Part: the bracket that carries the foot of a guide rod on a home gym. A weighted bar slides on the rod, and this bracket is also its bottom stop.

Datum: the front face of the upright post, which is 50 mm wide with a 3 mm wall. The bracket is welded to it and sticks out level.

- The rod is 25 mm in diameter and stands upright, its axis 120 mm in front of the datum. It rests on the bracket's top and is held by an M10 screw from below.
- A rubber buffer, 60 mm across, sits round the rod on the same surface.
- A moving rope anchor passes 208 mm in front of the datum. Stay within 195 mm.

Load: 750 N down at the rod's axis with the bar at rest. Allow ten times that for a dropped bar. Dry indoor air, some sweat. Two per machine, 3,000 a year.

This is a short cantilever with a flat top, so a piece of square tube does the whole job. I choose 50 x 50 x 2 in S355: it matches the post's width and gives the rod a level seat.

A dropped bar counts as 7,500 N at 120 mm, or 900 Nm. The section modulus is about 5,700 mm³, so the stress is near 160 MPa, well under the 355 MPa yield. The weld and the post's wall deserve a drop test.

The length is 160 mm. The buffer reaches 150 mm from the post, so it is supported to its front edge, and the end stays well behind the rope anchor.

One 11 mm hole goes through top and bottom at 120 mm for the rod's screw. The tube is sawn square and drilled in a jig, then welded to the post and powder coated.

The model, in CadQuery:

```python
"""Stub. z = 0 is the post's front face, +z points out from it and +y is up.
SMITH_Y is the rod's place from the middle of the post, which is MID_DEPTH deep."""

import cadquery as cq

Y = cq.Vector(0, 1, 0)
TUBE = 50
CORNER = 4
WALL = 2
CLEAR = 11
MID_DEPTH = 70
STUB_L = 160
SMITH_Y = -155


def box_section(length, w=TUBE, h=TUBE, wall=WALL):
    outer = cq.Workplane("XY").rect(w, h).extrude(length).edges("|Z").fillet(CORNER)
    inner = (
        cq.Workplane("XY")
        .rect(w - 2 * wall, h - 2 * wall)
        .extrude(length)
        .edges("|Z")
        .fillet(CORNER - wall)
    )
    return outer.cut(inner)


def drill(body, d, way, *points, length=100):
    """Holes in the piece being built, each centred on its point."""
    for p in points:
        plane = cq.Plane(origin=p, normal=way)
        body = body.cut(cq.Workplane(plane).circle(d / 2).extrude(length / 2, both=True))
    return body


stub = box_section(STUB_L)
stub = drill(stub, CLEAR, Y, (0, 0, -SMITH_Y - MID_DEPTH / 2))

result = stub
```
